Inside a robot joint, one carrier holds an encoder reader underneath and a drive board above, and must lead the heat of the board's power switches away. Its underside rests on three M3 standoffs at radius 42, at 60°, 180° and 300°. The reader hangs there from two M2.5 screws at radius 25, at 245° and 295°. The board stands 4 mm above the carrier's top on four M3 screws at radius 45, at 45° and every 90° on; three heat pads, 18 × 6 mm, lie between. An 18 mm cable grommet comes up through the centre. On its way in it slips past two 8 mm lugs at radius 45, at ±27°, with webs running outward; two posts, 6.4 mm across, pass through at ±117°. Motor leads rise on the +y side and signal leads on the −y side, beyond radius 36. At 0° a cable clip made for 3 mm sheet grips the edge. The room is 108 mm across. Loads are light. The yearly number is 2,400, three to an arm.

Heat and flatness decide this piece, and a flat aluminium sheet gives both. I laser cut it from 5052 and drill, countersink and tap the holes.

The clip asks for 3 mm. That also gives six turns of M3 thread for the board's screws, and room to sink the heads of the other screws. Sunk heads stay clear of the board, and the bare sheet between them takes the heat pads and spreads their heat to the three standoffs.

The outline starts as a 98 mm disc, 5 mm clear of the wall. Four slots, 9.6 mm wide, let the lugs and posts pass without touching. Two wide notches, on the +y and −y sides, reach in to radius 35 for the leads. A flat at 41 mm gives the clip a straight edge and leaves room for the cable beside it. The centre hole is 22 mm, 2 mm clear of the grommet.

The model, in build123d:

```python
"""Large encoder plate. Carries the encoder's reader below and the drive board above, whose heat it leads down the pillars."""

import math
from dataclasses import dataclass
from build123d import *

SEAM = 9
SPIGOT_STOP = 4
BAND_THICK = 1.5
SKIRT_WALL = 4
SPIGOT_WALL = 6.5
SLANT = 26
CAP_BOSS = 8.6
CAP_ANGLES = (27, -27, 117, -117)
LUG = 8
BEARING_WIDTH = 7
BEARING_SECTION = 6
TUBE_BEARING_WIDTH = 4
PRELOAD_GAP = 1
CAM_RECESS = 3
CAM_WEB = 2.5
BRAKE_HEIGHT = 14
NUT = 2.5
ENCODER_GAP = 0.5
READER = 3.5
CARRIER = 3
BOARD_LIFT = 4
PILLAR = 28
PILLAR_START, BOARD_START, READER_SCREWS = 60, 45, (245, 295)
PITCH = {2: 0.4, 2.5: 0.45, 3: 0.5, 4: 0.7, 6: 1, 8: 1, 10: 0.5, 17: 1}  # from M8 on, the fine threads of panel fittings and lock nuts
CLEAR = {2: 2.4, 2.5: 2.9, 3: 3.4, 4: 4.5, 6: 6.6, 8: 9}
SUNK_HEAD = {2: 4.48, 2.5: 5.6, 3: 6.72}  # ISO 10642


@dataclass(eq=False)
class Size:
    """One of the two sizes of joint. Round sizes are radii; z is the joint's axis and x its port's."""

    name: str
    belly: float  # the barrel at its widest
    rim: float  # the barrel and the port at their seams
    nose: float  # from the port's axis to the output end
    port: float  # from the joint's axis to the port's shoulder
    top: float  # the cap's face
    parting: float  # the slanted rim, on the axis
    reach: float  # half the height of the port's blend
    dish: float
    wall: float
    seam_screws: int
    gear: float  # the reducer's outer ring
    gear_bolts: float
    spline: float  # its circular spline
    spline_bolts: float
    spline_proud: float
    teeth: float  # its pitch circle
    bolt: float
    bolts: int
    cam_screw: float
    o_ring: float
    shaft: float
    shaft_bore: float
    stator: float
    rotor: float
    stack: float
    stator_front: float
    casing: float
    lead_notch: float  # width
    brake: float
    brake_bolts: float
    pillars: float
    tube: float
    tube_journal: float
    tube_bore: float
    tube_bearing: float
    clip: float  # the shaft's snap ring: thickness, width, and the depth of its groove
    clip_width: float
    clip_groove: float
    nut: float  # across its flats
    output_track: float
    motor_track: float
    board: float
    board_flat: float
    board_hole: float
    tube_socket: float  # the mouth of the socket for the bus that comes through the tube
    motor_socket: float
    pegs: tuple  # holes for the sockets' pegs: x, y, diameter
    bridges: tuple  # the middle of each half bridge: x, y, angle
    pad: tuple  # the thermal pad under it: length, width
    tie: float
    bundle: float  # of the bus
    plate_flat: float
    posts: float  # the circle of the cap's screws, and of the board's
    low_lug: float

    def __post_init__(self):
        self.skirt = self.rim - BAND_THICK
        self.spigot = self.skirt - SKIRT_WALL
        self.throat = self.spigot - SPIGOT_WALL
        self.dowel = self.spigot - SPIGOT_WALL / 2
        self.seam = -self.nose - SEAM
        self.offset = self.port - self.seam
        self.flange_back = self.seam - SPIGOT_STOP
        self.flange_rim = 3 - self.nose
        self.gear_front = 8 - self.nose
        self.spline_front = self.gear_front - self.spline_proud
        self.cam_front = self.spline_front + 1
        self.shaft_front = self.cam_front + CAM_RECESS + CAM_WEB
        self.cam_bolts = (self.shaft + self.shaft_bore) / 2
        self.bearing = self.shaft + BEARING_SECTION
        self.retainer_bolts = self.bearing + 3
        self.pilot = self.spline + 0.5
        self.seal = self.shaft + 5
        self.tail = self.shaft - 0.5
        self.seat_bore = self.casing + 0.5
        self.stator_back = self.stator_front + self.stack
        self.lead = self.stator - 1.8
        self.rear_bearing = self.stator_back + 6
        self.casing_back = self.rear_bearing + BEARING_WIDTH + PRELOAD_GAP + 2
        self.brake_back = self.casing_back + BRAKE_HEIGHT
        self.shaft_back = self.brake_back + 6
        self.tube_seat = self.shaft_back - TUBE_BEARING_WIDTH - 1.5
        self.tracks = self.shaft_back + 4
        self.tube_back = self.tracks + NUT + 0.5
        self.reader = self.motor_track + 3
        self.carrier = self.tracks + ENCODER_GAP + READER
        self.board_at = self.carrier + CARRIER + BOARD_LIFT
        self.cap_seat = self.low_lug + PILLAR
        self.port_plane = Plane((self.port, 0, 0), x_dir=(0, 1, 0), z_dir=(1, 0, 0))
        self.rim_plane = Plane.XY.offset(self.parting).rotated((0, -SLANT, 0))


LARGE = Size(
    "Large", belly=60, rim=57, nose=65, port=71, top=78, parting=42, reach=63, dish=40, wall=4, seam_screws=24,
    gear=55, gear_bolts=51, spline=42.5, spline_bolts=38.5, spline_proud=10, teeth=32, bolt=4, bolts=12, cam_screw=2.5, o_ring=45.75,  # size 25 hat unit
    shaft=15, shaft_bore=10.5, stator=42.5, rotor=30, stack=22, stator_front=-21, casing=46, lead_notch=11, brake=36, brake_bolts=32, pillars=42,
    tube=9.5, tube_journal=8.5, tube_bore=7, tube_bearing=11.5, clip=1.5, clip_width=2.3, clip_groove=0.5, nut=20, output_track=19, motor_track=27,
    board=49, board_flat=35, board_hole=10, tube_socket=33, motor_socket=31, tie=14, bundle=1.9, plate_flat=41, posts=45, low_lug=27,
    pegs=tuple((x, y, 3) for x in (30.42, -37.58) for y in (-2.35, 2.35)), bridges=((-24.5, 16, 90), (0, 23.5, 0), (16.5, 16, 90)), pad=(18, 6),
)


def polar(radius, angle):
    return radius * math.cos(math.radians(angle)), radius * math.sin(math.radians(angle))


def chamfered(corners):
    """Corners (radius, height); one with a third number is chamfered by that much."""
    points = []
    for k, (r, z, *cut) in enumerate(corners):
        if not cut:
            points.append((r, z))
            continue
        for other in (corners[k - 1], corners[(k + 1) % len(corners)]):
            share = cut[0] / math.dist((r, z), other[:2])
            points.append((r + (other[0] - r) * share, z + (other[1] - z) * share))
    return points


def section(corners, plane=Plane.XY):
    """The half section of a round piece about the plane's z axis."""
    with BuildSketch(Plane(plane.origin, x_dir=plane.x_dir, z_dir=-plane.y_dir)) as sketch:
        with BuildLine():
            Polyline(chamfered(corners), close=True)
        make_face()
    return sketch.sketch


def bolt_circle(radius, z, count, facing=1, start=0, plane=Plane.XY):
    """Places on a circle, with z out of the face: up (1) or down (-1)."""
    return [plane.location * Rot(0, 0, start + k * 360 / count) * Pos(radius, 0, z) * Rot(0 if facing > 0 else 180, 0, 0) for k in range(count)]


@dataclass
class Holes:
    places: list
    d: float
    depth: float
    tap: float = 0
    thread: float = 0
    sink: float = 0
    reamed: bool = False


def tapped(places, size, thread):
    return Holes(places, size - PITCH[size], thread + 2 * PITCH[size], size, thread)


def drill(*patterns):
    """Cuts holes in the piece that is being built; blind ones end in the drill's point."""
    for h in patterns:
        mouth, point = (h.tap or h.d) / 2, h.d / 2 * math.tan(math.radians(31))
        side = [(0, 1), (h.sink / 2 + 1, 1), (mouth, mouth - h.sink / 2)] if h.sink else [(0, 0.1), (mouth, 0.1)]
        if h.tap:
            side += [(mouth, -h.thread), (h.d / 2, -h.thread)]
        cutter = revolve(section([*side, (h.d / 2, -h.depth), (0, -h.depth - point)]), mode=Mode.PRIVATE)
        with Locations(*h.places):
            add(cutter, mode=Mode.SUBTRACT)


def cap_places(j, z=0):
    return [Rot(0, 0, angle) * Pos(j.posts, 0, z) for angle in CAP_ANGLES]


def lug_places(j):
    return cap_places(j, j.cap_seat)[:2] + cap_places(j, j.low_lug)[2:]


def lug_ways(j):
    """Room for the housing's lugs and the posts."""
    with BuildSketch() as sketch:
        with Locations(*cap_places(j)):
            SlotCenterPoint((LUG, 0), (0, 0), CAP_BOSS + 1)
    return sketch.sketch


def reader_places(j, z):
    return [Pos(*polar(j.motor_track - 2, angle), z) for angle in READER_SCREWS]


def carrier_holes(j):
    return [Holes(bolt_circle(j.pillars, CARRIER, 3, 1, PILLAR_START), CLEAR[3], CARRIER + 1, sink=SUNK_HEAD[3]),
            Holes(reader_places(j, CARRIER), CLEAR[2.5], CARRIER + 1, sink=SUNK_HEAD[2.5]),
            tapped(bolt_circle(j.posts, CARRIER, 4, 1, BOARD_START), 3, CARRIER + 1)]


def carrier_outline(j):
    ways, left, right = lug_ways(j), lug_places(j)[2].position.X, 0.3 * j.pillars
    with BuildSketch() as sketch:
        Circle(j.board)
        with Locations((j.plate_flat, 0)):
            Rectangle(2 * j.board, 2 * j.board + 1, align=(Align.MAX, Align.CENTER), mode=Mode.INTERSECT)
        with Locations(((left + right) / 2, 0)), PolarLocations(j.board, 2, 90):
            RectangleRounded(2 * (j.board - j.brake + 1), right - left, 3, mode=Mode.SUBTRACT)  # ways for the leads
        add(ways, mode=Mode.SUBTRACT)
        Circle(j.board_hole + 1, mode=Mode.SUBTRACT)
    return sketch.sketch


L = LARGE
j = L

with BuildPart() as plate:
    extrude(carrier_outline(j), CARRIER)
    drill(*carrier_holes(j))

result = plate.part
```
